Mounts a hydraulic gearmotor that turns a boom by chain, and lets the chain be tensioned. Datum: the motor's axis and the head plate's top face; the driven sprocket lies toward -x.

- Gearmotor: 80 mm pilot, six M10 threads on a 100 mm circle, flange 124 mm across. It hangs down through a 136 mm hole in the head plate.
- Head plate: M12 threads at x = -22, y = ±82 and x = 55, y = ±65.
- A fixed block at x = 84 holds an M6 × 40 tensioning screw along x, 6 mm above the datum. Its head bears on the block's far side, 16 mm further back.
- Adjustment: 4 mm each way.
- Chain pull: 9.5 kN at most, 42 mm above the datum, when the motor's brake holds 430 N m against wind on the parked boom; 8.4 kN from the motor's own torque of up to 380 N m.
- Under a cover outdoors. 40 a year.

Position must be adjustable, yet 9.5 kN of chain pull must not shift it. So the plate slides on slots, a screw sets it, and friction holds it.

It is 12 mm S355, laser-cut. An 80.3 mm hole centres the motor's pilot, and six 11 mm holes take its bolts. Four slots, 13 mm wide with 8 mm between end centres, give the 4 mm each way. Four M12 bolts of grade 10.9, at roughly 55 kN each and a friction of 0.15, hold about 33 kN. That only works steel on steel, so the clamping faces are masked from the paint.

The tensioning screw pulls on an M6 thread in the back edge, 22 mm deep. In 12 mm plate this leaves 3 mm of steel above and below it. The back edge lies at x = 76, so 4 mm still remains before the block at the end of the adjustment.

CAD program (FreeCAD, mm):

```python
"""Motor plate."""

import math
import FreeCAD as App
import Part
from FreeCAD import Vector

MOTOR_PILOT = 80
MOTOR_PCD = 100
MOTOR_PLATE_T, MOTOR_PLATE_FRONT, MOTOR_PLATE_BACK, MOTOR_PLATE_HALF, MOTOR_SLIDE = 12, -62, 76, 99, 4
TENSION_BOLTS = [(x, s * y) for x, y in ((-22, 82), (55, 65)) for s in (-1, 1)]  # outside the chain, so that a socket goes on
JACK_TAP_L = 22


def polar(radius, degrees):
    return radius * math.cos(math.radians(degrees)), radius * math.sin(math.radians(degrees))


def slot(x, y, separation, width, height):
    """An upright slot along x, centred on (x, y)."""
    a, r = separation / 2, width / 2
    edges = [
        Part.LineSegment(Vector(x - a, y - r, 0), Vector(x + a, y - r, 0)).toShape(),
        Part.Arc(Vector(x + a, y - r, 0), Vector(x + a + r, y, 0), Vector(x + a, y + r, 0)).toShape(),
        Part.LineSegment(Vector(x + a, y + r, 0), Vector(x - a, y + r, 0)).toShape(),
        Part.Arc(Vector(x - a, y + r, 0), Vector(x - a - r, y, 0), Vector(x - a, y - r, 0)).toShape(),
    ]
    return Part.Face(Part.Wire(edges)).extrude(Vector(0, 0, height))


MOTOR_BOLTS = [polar(MOTOR_PCD / 2, a) for a in range(30, 360, 60)]

half = [(MOTOR_PLATE_FRONT, 45), (-45, MOTOR_PLATE_HALF), (0, MOTOR_PLATE_HALF), (MOTOR_PLATE_BACK, MOTOR_PLATE_BACK + 2)]
points = [Vector(x, -y, 0) for x, y in half] + [Vector(x, y, 0) for x, y in reversed(half)]
plan = Part.Face(Part.makePolygon(points + points[:1]))
part = plan.extrude(Vector(0, 0, MOTOR_PLATE_T))
part = part.makeFillet(16, [e for e in part.Edges if e.BoundBox.ZLength > MOTOR_PLATE_T / 2])

part = part.cut(Part.makeCylinder(MOTOR_PILOT / 2 + 0.15, MOTOR_PLATE_T))  # the gearmotor's pilot
for x, y in MOTOR_BOLTS:
    part = part.cut(Part.makeCylinder(5.5, MOTOR_PLATE_T, Vector(x, y, 0)))
for x, y in TENSION_BOLTS:
    part = part.cut(slot(x, y, 2 * MOTOR_SLIDE, 13, MOTOR_PLATE_T))

jack = Vector(MOTOR_PLATE_BACK, 0, MOTOR_PLATE_T / 2)
part = part.cut(Part.makeCylinder(3, JACK_TAP_L, jack, Vector(-1, 0, 0)))  # M6
part = part.cut(Part.makeCylinder(2.5, JACK_TAP_L + 4, jack, Vector(-1, 0, 0)))

result = part
Part.show(result)
```
